This cover shuts the underside of an electrics bay on a low indoor vehicle. It keeps out dust and drips from the wheels, and carries nothing but itself.

From the vehicle's centre, x along, y across, heights from the ground, in mm:
- It lies against steel rails at height 59. Side rails are centred at y = ±408.5, cross rails at x = ±391, -186 and 104; all are 40 wide.
- M4 threads point down at x = 0 and ±391 with y = ±408.5, and at y = 0 in each cross rail.
- The side skins' inner faces are at y = ±428.5 and end at height 55. Nothing may show below them; an M4 button head is 2.2 high.
- Sensor plates hang down against the faces at x = ±411.
- A scanner head, 52 across, passes through at x = 0, y = ±355.5, and may be 2 mm out of place.
- Vehicle mass is tight. A mechanic fits it overhead, by hand.
- 40 a year.

With mass tight and no load to carry, I choose 1.5 mm aluminium 5052. The sheet weighs 0.818 · 0.852 · 1.5 · 2.7 = 2.8 kg; steel of that thickness would weigh 8 kg, overhead. It hangs by its screws, which are up to 409 mm apart, and a strip of that length sags about 0.7 mm under its own weight.

Height allows no more than this either: sheet and screw heads reach down to 59 - 1.5 - 2.2 = 55.3 mm, just inside the skins.

It is laser cut flat, 818 x 852 mm. The ends stop 2 mm short of the sensor plates, and the sides 2.5 mm short of the skins, so it goes up without being forced. Two 58 mm holes give the scanner heads 3 mm all round.

Ten M4 screws reach every rail. Outline and scanner holes are chamfered 0.3 mm on both faces, since it is handled from below.

The model, in FreeCAD:

```python
"""Floor. X and Y are the vehicle's; z = 0 is the sheet's underside, 57.5 above the ground."""

import FreeCAD as App
import Part
from FreeCAD import Vector

DECK_W = 860
SKIN_T = 1.5
HATCH_X = (-470, -222, 140, 524)  # seams across the deck
CLEAR = {3: 3.4, 4: 4.5, 5: 5.5, 6: 6.6, 8: 9, 10: 11}  # clearance holes
EDGE_BREAK = 0.3  # chamfer on both faces of deck, hatches, skins, panels and floor
BUTTON_HOLE = 22.3
TUBE = 40
FRAME_Y = DECK_W / 2 - SKIN_T
SIDE_Y = FRAME_Y - TUBE / 2
PLATE_T = 12
AXLE_X = 600
ARM_L = 135
SEAT_BACK = 42
PIVOT_X = AXLE_X - ARM_L
BAY_X = PIVOT_X - SEAT_BACK - PLATE_T - TUBE / 2  # posts and rail behind the hinge pads
BATTERY_X = (HATCH_X[1] + HATCH_X[2]) / 2
TRAY_HALF = 145
FLOOR_Y = FRAME_Y - 2.5
SCANNER_W = 60
SCANNER_HEAD = (52, 20)
SCANNER_T, SCANNER_PLAY = 3, 3  # its bracket, and the room round its head in the floor
SCANNER_AXIS = SCANNER_T + SCANNER_W / 2
SIDES = (-1, 1)
BATTERY_RAILS_X = [BATTERY_X + s * TRAY_HALF for s in SIDES]
FLOOR_SCREWS = [*[(x * BAY_X, s * SIDE_Y) for x in (-1, 0, 1) for s in SIDES], *[(x, 0) for x in (-BAY_X, *BATTERY_RAILS_X, BAY_X)]]


def holes(points, diameter):
    """Cylinders that cut round holes through the sheet."""
    return [Part.makeCylinder(diameter / 2, SKIN_T + 2, Vector(x, y, -1)) for x, y in points]


def open_edges(plate):
    """The cut edges that a hand meets: all but those of the holes that a screw or a panel unit covers."""
    flat = [edge for edge in plate.Edges if edge.BoundBox.ZLength < SKIN_T / 2]
    return [edge for edge in flat if not edge.isClosed() or edge.Curve.Radius > BUTTON_HOLE]


length, width = 2 * BAY_X + TUBE - 4, 2 * FLOOR_Y
part = Part.makeBox(length, width, SKIN_T, Vector(-length / 2, -width / 2, 0))
part = part.makeFillet(5, [edge for edge in part.Edges if edge.BoundBox.ZLength > SKIN_T / 2])
part = part.cut([
    *holes(FLOOR_SCREWS, CLEAR[4]),
    *holes([(0, s * (FRAME_Y - TUBE - SCANNER_AXIS)) for s in SIDES], SCANNER_HEAD[0] + 2 * SCANNER_PLAY),
])
part = part.makeChamfer(EDGE_BREAK, open_edges(part))

result = part
Part.show(result)
```
